- Base of a suction pool cleaner: water and leaves enter through it, and a scrubbing disc turns on it.
- Datum: floor at Z = 0, X forward, disc axis at X = Y = 0.
- Disc: bore 110.8 mm; with a 130 mm washer on each face the stack is 6 mm thick and rests at Z = 12. It must turn freely.
- Soft sole ring: lip bore 108 mm at Z = 10 to 11. The neck stands on its treads at Z = 8.
- Inlet plate: rim 102.6 mm across, Z = 8 to 19. Its two hooks, 11 mm wide at X = -12, catch ledges at Y = ±30, Z = 22.
- Upper body (ASA, never removed): joint square to an axis rising 45° forward from Z = 40, 28.5 mm along it. Outside width 65 mm, height 89 mm; water space 60.2 mm wide, 81 mm high. Inside each cheek a recess takes a tongue: 48.2 mm wide, 12.2 mm deep along the axis, 62.6 mm across the pair, its middle 9 mm above the axis.
- Leaves must also enter from both sides.
- Joint moment up to 48 N m, any direction; chlorine, salt, sun.
- 20,000 a year.

Sun and a permanent joint to ASA lead me to cemented ASA, and the hollow shape to injection moulding. The mould parts on the middle plane, so the side scoops form in its halves, and a core from below leaves the water space as far forward as X = 41. Ahead of that the lower wall slopes forward as it rises and would lock this core by about 6 mm, so a second core, drawn up through the joint, forms it.

The neck is 109.6 mm where the disc runs, 1.2 mm smaller than its bore so that sand passes. A 133 mm flange above covers the washer and leaves the stack 0.8 mm of end float. Lower down, a bead on each side, 109.4 mm across, holds the sole's 108 mm lip.

Each cheek has a hooded window about 52 by 17 mm for leaves. Its sill is also the ledge for the inlet plate's hook, so no separate catch is needed.

At the joint two tongues, 48 mm wide and 12 mm long, lap inside the upper body. The worst 48 N m, fore and aft, twists their cement to about 5 MPa (24 N m × 24.7 mm / 117,500 mm⁴), to be tested.

The model, in build123d:

```python
"""Foot, from the brief's datum.

TUBES is the tube frame: its X (u) runs up the upper body's 45° axis from Z = 40, its Z (w) square to that, up and back."""

from math import cos, radians, sin, tan
from build123d import *

WALL = 2.5
DRAFT, BORE_DRAFT = tan(radians(1)), tan(radians(0.6))
LEAN, AXIS_Z = 45, 40
TUBES = Pos(0, 0, AXIS_Z) * Rot(0, -LEAN, 0)
FLANGE_R, FLANGE_Z0, FLANGE_Z1 = 66.5, 19, 22.6
NECK_R, NECK_Z, BEAD, BEAD_Z, BEAD_GAP_Y, MOUTH_X = 54, 8, 0.7, 10, 17, 41
CUP_R, JOURNAL_R = NECK_R - WALL, NECK_R + BEAD + 0.1
SOLE_Z = 12
CHEEK_Y, SEAM_U, BODY_U, CROWN = 32.5, 28.5, 131, 1.8
TONGUE_W, TONGUE_H, TONGUE_Y = (-15, 33), 12, 31.2
HEEL_X, HEEL_SAG, HEEL_LEAN, HEEL_CORNER = -53.5, 13.5, 65.3, 7
ROOF_W, ROOF_ANGLE, ROOF_BLEND = 7.2, 19.5, 2.5
SPINE = ((19, 3.5, 0.3), (58, 7, 2.4))  # its ends: u, radius, height over the roof
HOOD_BLEND = 3
SCOOP_X, SCOOP_FRONT, SCOOP_TIP, SCOOP_Y, SCOOP_Z, SCOOP_R = -31, 25, 53, 47.5, 43, 17
GUSSET_U, GUSSET_W = 26.5, (-24, -40)
APEX_U, CRADLE_R, SEAT_ANGLE, ROOM_Y = 122, 6, 20, 30.1
APEX = (TUBES * Pos(APEX_U, 0, 0)).position


def outline(plane, points):
    """A polygon on a plane."""
    return plane * Face(Wire.make_polygon([(*p, 0) for p in points]))


def oblong(plane, width, height, radius=0, at=(0, 0)):
    """A rectangle on a plane, with rounded corners."""
    face = Face.make_rect(width, height)
    return plane * Pos(*at) * (face.fillet_2d(radius, face.vertices()) if radius else face)


def round_face(plane, radius, at=(0, 0)):
    return plane * Pos(*at) * Face(Wire.make_circle(radius))


def across(u):
    """The plane square to the tubes at u, in the tube frame."""
    return Plane.YZ.offset(u)


def side(y):
    """The side view at y."""
    return Plane.XZ.offset(-y)


def mirrored(points):
    """A half outline and its mirror image about the second axis."""
    return [*points, *((-a, b) for a, b in reversed(points) if a)]


def seat_w(u):
    """Half the height of the water space at u."""
    return CRADLE_R / cos(radians(SEAT_ANGLE)) + (APEX_U - u) * tan(radians(SEAT_ANGLE))


def heel_plan(z, heel, lean, half, sag, corner):
    """The level section of the body at z: a round heel and two flat cheeks."""
    x = heel + (z - FLANGE_Z1) / tan(radians(lean))
    corners = [(x + sag, -half, z), (x + 200, -half, z), (x + 200, half, z), (x + sag, half, z)]
    plan = Face(Wire([Edge.make_three_point_arc(corners[3], (x, 0, z), corners[0]), *(Edge.make_line(a, b) for a, b in zip(corners, corners[1:]))]))
    return plan.fillet_2d(corner, plan.vertices().sort_by(Axis.X)[:2])


def roof_w(u):
    return ROOF_W + (BODY_U - u) * tan(radians(ROOF_ANGLE))


def gable(u):
    """The section of the body's two sloping walls at u."""
    w = roof_w(u)
    return TUBES * outline(across(u), mirrored([(0, w + CROWN), (2 * CHEEK_Y, w - CROWN), (2 * CHEEK_Y, -w + 1.4), (0, -w - 0.2)]))


def vee(reach):
    """The side view of the water space in the tube frame: two sloping walls that close toward a round upper end."""
    u, w = APEX_U + CRADLE_R * sin(radians(SEAT_ANGLE)), CRADLE_R * cos(radians(SEAT_ANGLE))
    with BuildSketch(Plane.XZ) as section:
        with BuildLine():
            Polyline((u, w), (reach, seat_w(reach)), (reach, -seat_w(reach)), (u, -w))
            ThreePointArc((u, w), (APEX_U + CRADLE_R, 0), (u, -w))
        make_face()
    return section.sketch


def below(u):
    """All that lies below u in the tube frame, with a slight ridge on the middle plane for draft."""
    with BuildPart() as block:
        extrude(outline(Plane.XY, [(-150, -100), (u - 100 * DRAFT, -100), (u, 0), (u - 100 * DRAFT, 100), (-150, 100)]), 150, both=True)
    return block.part


def tongues(play):
    """The tongues on the foot's cheeks, which lap inside the upper body and are cemented there, in the tube frame"""
    with BuildPart() as pair:
        for way in (1, -1):
            loft([oblong(across(SEAM_U + u), 2 * (1.5 + more), TONGUE_W[1] - TONGUE_W[0] + 2 * more, 0, (way * (TONGUE_Y - 1.5), sum(TONGUE_W) / 2)) for u in (-2, TONGUE_H + 2 * play) for more in [play - u * BORE_DRAFT]])
    return pair.part


def foot_room():
    """The hollow of the heel and of the neck, open to the floor"""
    with BuildPart() as room:
        loft([heel_plan(z, HEEL_X + WALL + 0.2, HEEL_LEAN, ROOM_Y - (z - FLANGE_Z1) * BORE_DRAFT, HEEL_SAG - 1.2, HEEL_CORNER - WALL) for z in (NECK_Z, 140)])
        extrude(TUBES * vee(-200), 2 * ROOM_Y, both=True, mode=Mode.INTERSECT)
        add(TUBES * below(SEAM_U + TONGUE_H + 1), mode=Mode.INTERSECT)
        split(bisect_by=Plane.YZ.offset(MOUTH_X), keep=Keep.BOTTOM)
        Cone(CUP_R, CUP_R - 150 * DRAFT, 150, align=(Align.CENTER, Align.CENTER, Align.MIN), mode=Mode.INTERSECT)
        revolve(outline(Plane.XZ, [(0, FLANGE_Z0), (CUP_R - 0.2, FLANGE_Z0), (CUP_R, NECK_Z + 0.5), (CUP_R + 0.5, NECK_Z), (CUP_R + 0.5, -40), (0, -40)]))
    return room.part


def toe_room():
    """The front of the foot's mouth, where the lower wall of the water space runs out through the flange"""
    end = (TUBES * Pos(SEAM_U + 3, 0, -seat_w(SEAM_U + 3))).position
    start = end.X - (end.Z - FLANGE_Z0) / tan(radians(LEAN + SEAT_ANGLE))
    with BuildPart() as room:
        extrude(outline(Plane.XZ, [(MOUTH_X, FLANGE_Z0), (start, FLANGE_Z0), (end.X, end.Z), (end.X, 150), (MOUTH_X, 150)]), 2 * ROOM_Y, both=True)
        extrude(outline(Plane.YZ, mirrored([(ROOM_Y - 0.3, 0), (ROOM_Y - 0.3 + 160 * BORE_DRAFT, 160)])), 100, both=True, mode=Mode.INTERSECT)
    return room.part


def hood_section(y, inset):
    """The side view of a scoop's hood at y, less an inset."""
    rear, top, front = SCOOP_X + inset, SCOOP_Z - inset, SCOOP_TIP + 20
    with BuildSketch(side(y)) as section:
        Polygon((rear - 1, FLANGE_Z0 + 1), (front, FLANGE_Z0 + 1), (front, top - 1.5), (rear, top), align=None)
        fillet(section.vertices().sort_by_distance((rear, top, 0))[0], SCOOP_R - inset)
    return section.sketch


def scoop():
    """The hood and gusset on the +Y cheek, and the window under the hood."""
    inner, outer = ROOM_Y - 2, SCOOP_Y + 2
    with BuildPart() as hood:
        loft([hood_section(inner, 0), hood_section(outer, 0.5)])
        loft([hood_section(CHEEK_Y + out * HOOD_BLEND, inset * HOOD_BLEND) for out, inset in ((-0.1, -1), (0.3, -0.25), (1, 0.1))])
        loft([hood_section(inner, 3.3), hood_section(outer, 2.9)], mode=Mode.SUBTRACT)
        extrude(outline(Plane.XY, [(SCOOP_X - 5, ROOM_Y + 1), (SCOOP_TIP, ROOM_Y + 1), (SCOOP_TIP, CHEEK_Y - 0.2), (SCOOP_X - 5, SCOOP_Y + 1)]), 60, dir=(0, 0, 1), mode=Mode.INTERSECT)
    with BuildPart() as gusset:
        loft([TUBES * oblong(side(y), t, GUSSET_W[0] - GUSSET_W[1] + t, 0, (GUSSET_U, sum(GUSSET_W) / 2)) for y, t in ((CHEEK_Y - 1, 2), (CHEEK_Y + 1.2, 1.3))])
    with BuildPart() as window:
        loft([hood_section(inner, 3.35), hood_section(outer, 2.95)])
        loft([oblong(side(y), 100, 50, 0, (SCOOP_FRONT - 50 + (y - CHEEK_Y) * DRAFT, FLANGE_Z1 + 25 - y * DRAFT)) for y in (inner, outer)], mode=Mode.INTERSECT)
    return hood.part, gusset.part, window.part


def body_shape():
    """The outside of the body: a round heel, a gabled shoulder, and flat cheeks with the hoods of the leaf scoops."""
    hood, gusset, _ = scoop()
    with BuildPart() as shape:
        loft([heel_plan(z, HEEL_X, HEEL_LEAN, CHEEK_Y, HEEL_SAG, HEEL_CORNER) for z in (FLANGE_Z0 + 1, 150)])
        loft([gable(-60), gable(BODY_U + 5)], mode=Mode.INTERSECT)
        add(TUBES * below(BODY_U), mode=Mode.INTERSECT)
        shoulder = shape.faces().sort_by(lambda face: face.normal_at().Z)[-2:]
        chin = [e for e in shape.edges() if abs(e.center().Y) > CHEEK_Y - 1 and e.center().X > FLANGE_R and e.center().Z < APEX.Z - 20]
        fillet([*chin, *(e for face in shoulder for e in face.edges() if abs(e.center().Y) > 1 and e.center().X < APEX.X - CRADLE_R)], ROOF_BLEND)
        # A slim spine runs up the roof from the top of the heel; the joint cuts it off
        loft([TUBES * round_face(across(u), r, (0, roof_w(u) + CROWN + height - r)) for u, r, height in SPINE])
        add([hood, gusset, hood.mirror(Plane.XZ), gusset.mirror(Plane.XZ)])
    return shape.part


window = scoop()[2]
with BuildPart() as foot:
    add(body_shape())
    add(TUBES * below(SEAM_U), mode=Mode.INTERSECT)
    add(TUBES * tongues(0))
    # Flange, and the neck on which the disc turns
    with BuildPart():
        revolve(outline(Plane.XZ, [(0, NECK_Z), (NECK_R - 0.15, NECK_Z), (NECK_R - 0.1, SOLE_Z - 0.8), (JOURNAL_R - 0.08, SOLE_Z + 0.1), (JOURNAL_R, FLANGE_Z0 - 0.2), (FLANGE_R - 0.5, FLANGE_Z0 + 0.3), (FLANGE_R, FLANGE_Z0 + 0.8), (FLANGE_R, FLANGE_Z1 + 1), (0, FLANGE_Z1 + 1)]))
        extrude(outline(Plane.YZ, mirrored([(0, FLANGE_Z1), (80, FLANGE_Z1 - 80 * DRAFT), (80, 0)])), 80, both=True, mode=Mode.INTERSECT)
    # A bead on each side of the neck keeps the sole
    with BuildPart():
        revolve(outline(Plane.XZ, [(NECK_R - 1, NECK_Z), (NECK_R - 0.15, NECK_Z), (NECK_R + BEAD, NECK_Z + 1.2), (NECK_R + BEAD, BEAD_Z - 0.1), (NECK_R - 1, BEAD_Z + 0.1)]))
        Box(2 * FLANGE_R, 2 * BEAD_GAP_Y, 2 * FLANGE_Z0, mode=Mode.SUBTRACT)
    add([window, window.mirror(Plane.XZ)], mode=Mode.SUBTRACT)
    add(foot_room(), mode=Mode.SUBTRACT)
    add(toe_room(), mode=Mode.SUBTRACT)

result = foot.part
```
